- Foot of a 37 kg wafer robot on a closed tool deck; nothing may pass through the deck. Datum: column axis and deck face, +y to the rear.
- Deck: four M12 bolts on a 229 mm square.
- Frame above: four M6 screws at (±95, ±65) reach 10.5 mm down into this part.
- Fan on top at (−45, −8), blowing down: 47 mm duct, 25 mm hub, four M3 screws on a 40 mm square.
- At least 1.4 l/s of its air must leave above the deck, at the rear edge only.
- The lift can push or pull 1,350 N along the column.
- Plan room: 310 x 310 mm. The body above is 273 mm across.
- Cleanroom air, 20 to 25 °C.
- 300 a year.

The fan's air cannot go down through the deck, so it has to turn inside the plate. I mill the plate from 6061-T6, on both sides, 280 mm square and 13 mm thick.

- A 212 mm pocket, 8 mm deep, lies under the fan. Two ports of 70 x 8 mm open it to the rear. At 1.4 l/s the air leaves at 1,400,000 / 1,120 = 1,250 mm/s.
- Four curved slots, 10 mm wide on an 18 mm radius, fall between the fan's hub and duct. The 5 mm roof also takes the fan's M3 threads.
- The M6 threads lie 115 mm from the axis, outside the pocket. They have the full 13 mm, and the screws end 2.5 mm above the deck.
- The M12 bolts pass 13.5 mm holes, also in full thickness. The corners are clipped by 39 mm, which leaves 1.7 mm of metal outside the holes. The bolts clamp downward and do not pull on that edge.

CAD program (CadQuery, mm):

```python
"""Base plate. The fan blows the drum's air into the hollow underside. Two ports lead it out at the rear edge, so the plate may stand on a closed deck."""

import math

import cadquery as cq

LEAD_IN = 0.4


def grid_of(dx, dy):
    return [(sx * dx / 2, sy * dy / 2) for sx in (-1, 1) for sy in (-1, 1)]


def pair_of(x, y):
    return [(-x, y), (x, y)]


BASE_W, BASE_T, BASE_CLIP, BASE_PITCH, BASE_HOLE = 280, 13, 39, 229, 13.5
PLENUM_D, PLENUM_H, PORT_W, PORT_PIER = 212, 8, 70, 24
FAN_AT = (-45, -8)
FAN_DUCT = 47
FAN_HUB = 25
FAN_SCREWS, EXHAUST_R, EXHAUST_W, EXHAUST_ARC = grid_of(40, 40), (FAN_DUCT + FAN_HUB) / 4, 10, 50
BASE_BOLTS = grid_of(190, 130)
POCKET_R = 9


def arc_slots(r, width, span):
    """Four curved slots on the diagonals."""

    def at(radius, angle, along=0):
        a = math.radians(angle)
        return (
            radius * math.cos(a) - along * math.sin(a),
            radius * math.sin(a) + along * math.cos(a),
        )

    slots = cq.Workplane("XY")
    for middle in (45, 135, 225, 315):
        start, end = middle - span / 2, middle + span / 2
        inner, outer = r - width / 2, r + width / 2
        slots = (
            slots.moveTo(*at(outer, start))
            .threePointArc(at(outer, middle), at(outer, end))
            .threePointArc(at(r, end, width / 2), at(inner, end))
            .threePointArc(at(inner, middle), at(inner, start))
            .threePointArc(at(r, start, -width / 2), at(outer, start))
            .close()
        )
    return slots


plate = (
    cq.Workplane("XY")
    .rect(BASE_W, BASE_W)
    .extrude(BASE_T)
    .edges("|Z")
    .chamfer(BASE_CLIP)
    .faces(">Z")
    .edges()
    .chamfer(LEAD_IN)
)
plate = (
    plate.faces(">Z")
    .workplane(origin=(0, 0, BASE_T))
    .pushPoints(grid_of(BASE_PITCH, BASE_PITCH))
    .hole(BASE_HOLE)  # for M12 bolts into the tool's frame
)

ports = (
    cq.Workplane("XY")
    .pushPoints(pair_of((PORT_PIER + PORT_W) / 2, BASE_W / 2))
    .rect(PORT_W, BASE_W)
    .extrude(PLENUM_H)
)
plenum = (
    cq.Workplane("XY")
    .circle(PLENUM_D / 2)
    .extrude(PLENUM_H)
    .union(ports)
    .edges("|Z")
    .filter(lambda e: e.Center().y > POCKET_R)  # the corners of the ports
    .fillet(POCKET_R)
)
plate = plate.cut(plenum)

plate = (
    plate.faces(">Z")
    .workplane(origin=(0, 0, BASE_T))
    .pushPoints(BASE_BOLTS)
    .hole(6)
)
exhaust = arc_slots(EXHAUST_R, EXHAUST_W, EXHAUST_ARC).extrude(BASE_T)
plate = plate.cut(exhaust.translate((*FAN_AT, 0)))
plate = (
    plate.faces(">Z")
    .workplane(origin=(*FAN_AT, BASE_T))
    .pushPoints(FAN_SCREWS)
    .hole(3)
)

result = plate
```
